Each pole of a 40 A breaker needs one moving part that latches its sprung cradle and lets go on overload or short circuit.

- Datum: the trip pivot; X toward the load end, Y toward the user, Z across.
- A plastic lever on the pivot carries the part. Its lug is 4 mm thick round X = 0, 17 mm wide, and ends at Y = -8.
- The cradle's tip, 1.2 mm thick, comes from -X and reaches X = 0.2. Its underside rests at Y = -24 with up to 12 N. At X = -0.5 the tip is 4.8 mm high; a reset lifts it 1.8 mm.
- It must let go within 2° of turn.
- A yoke 17 mm wide, its poles from Y = -31 to -9, attracts it toward +X from about 650 A.
- A bimetal 12 mm wide, from X = 5 to 6, ends at Y = -41.5 and must draw it toward +X. A braid leaves the bimetal's near face at Z = 5.5.
- Room: 20 mm wide, floor at Y = -45.5.
- 60,000 a year.

Latch and magnet can be one piece of 1 mm steel, since the yoke needs iron just where the cradle needs a sill. A progressive die makes it at this number.

The cradle's tip rests in a window 3.2 mm wide and 7 mm high, whose lower edge lies at Y = -24. The tip bites 0.7 mm into the sheet, so it is free after 0.7/24 rad = 1.7°. The height takes the tip's 4.8 mm and its lift of 1.8 mm. The sill is case-hardened, as the tip slides off it under load.

The blade is 17 mm wide from Y = -31 to -9 and so covers the yoke's poles. Below it a tail 4 mm wide folds round the bimetal's end and lies on its far face. About 40 x 0.7/24 = 1.2 mm of bending there trips the pole. The tail keeps to Z = -4.5 to -0.5, clear of the braid.

The head narrows to 14 mm, which leaves 1.5 mm of plastic at each edge. Two 1.6 mm holes fill with that plastic and anchor it.

CAD program (OpenSCAD, mm):

```openscad
// Armature. Latch and magnetic trip in one; the bimetal pulls on the hook at its end.

$fn = 96;

CRADLE_TIP_Y = -24;
TRIP_X = 18;
TRIP_LUG_LONG = 8;
ARMATURE_T = 1;
ARMATURE_W = 17;
ARMATURE_HEAD_W = 14;
ARMATURE_HEAD = -3.5;
ARMATURE_BLADE = [-31, -9];
ARMATURE_FOOT = -44;
ARMATURE_TAIL = [-4.5, -0.5];
ARMATURE_WINDOW = [3.2, 7];
ANCHOR_D = 1.6;  // two holes in its head fill with the trip lever's plastic
ANCHOR_Z = 4;
BIMETAL_X = 23;
BIMETAL_T = 1;
ARMATURE_HOOK = BIMETAL_X + BIMETAL_T + ARMATURE_T / 2 - TRIP_X;
ARMATURE_HOOK_END = -39;
CORNER_R = 0.6;
SIDES = [-1, 1];

module field(x0, x1, y0, y1, radius) {
    offset(r = radius) offset(delta = -radius)
        translate([x0, y0]) square([x1 - x0, y1 - y0]);
}

// The section of the strip that is bent into a hook, with its thickness as inside radius.
module band() {
    t = ARMATURE_T;
    top = ARMATURE_HEAD + 3 * t;
    difference() {
        field(-t / 2, ARMATURE_HOOK + t / 2, ARMATURE_FOOT - t / 2, top, 2 * t);
        field(t / 2, ARMATURE_HOOK - t / 2, ARMATURE_FOOT + t / 2, top, t);
        // the ends of the strip
        translate([-t, ARMATURE_HEAD]) square([ARMATURE_HOOK + 2 * t, 4 * t]);
        translate([ARMATURE_HOOK - t, ARMATURE_HOOK_END])
            square([2 * t, top + t - ARMATURE_HOOK_END]);
    }
}

// The blade and its narrower head, with rounded corners.
module plate() {
    w = ARMATURE_W / 2;
    h = ARMATURE_HEAD_W / 2;
    offset(r = CORNER_R) offset(delta = -CORNER_R)
        offset(r = -CORNER_R) offset(delta = CORNER_R)
            polygon([
                [w, ARMATURE_BLADE[0]], [w, ARMATURE_BLADE[1]],
                [h, ARMATURE_BLADE[1]], [h, ARMATURE_HEAD],
                [-h, ARMATURE_HEAD], [-h, ARMATURE_BLADE[1]],
                [-w, ARMATURE_BLADE[1]], [-w, ARMATURE_BLADE[0]]
            ]);
}

// Extrudes a sketch to both sides along X; the sketch's x is -Z, its y is Y.
module along_x(thickness) {
    rotate([0, 90, 0]) linear_extrude(thickness, center = true) children();
}

difference() {
    union() {
        translate([0, 0, ARMATURE_TAIL[0]])
            linear_extrude(ARMATURE_TAIL[1] - ARMATURE_TAIL[0]) band();
        along_x(ARMATURE_T) plate();
    }
    along_x(2 * ARMATURE_T) {
        for (side = SIDES)
            translate([side * ANCHOR_Z, (ARMATURE_HEAD - TRIP_LUG_LONG) / 2])
                circle(d = ANCHOR_D);
        field(-ARMATURE_WINDOW[0] / 2, ARMATURE_WINDOW[0] / 2,
              CRADLE_TIP_Y, CRADLE_TIP_Y + ARMATURE_WINDOW[1], 0.5);
    }
}
```
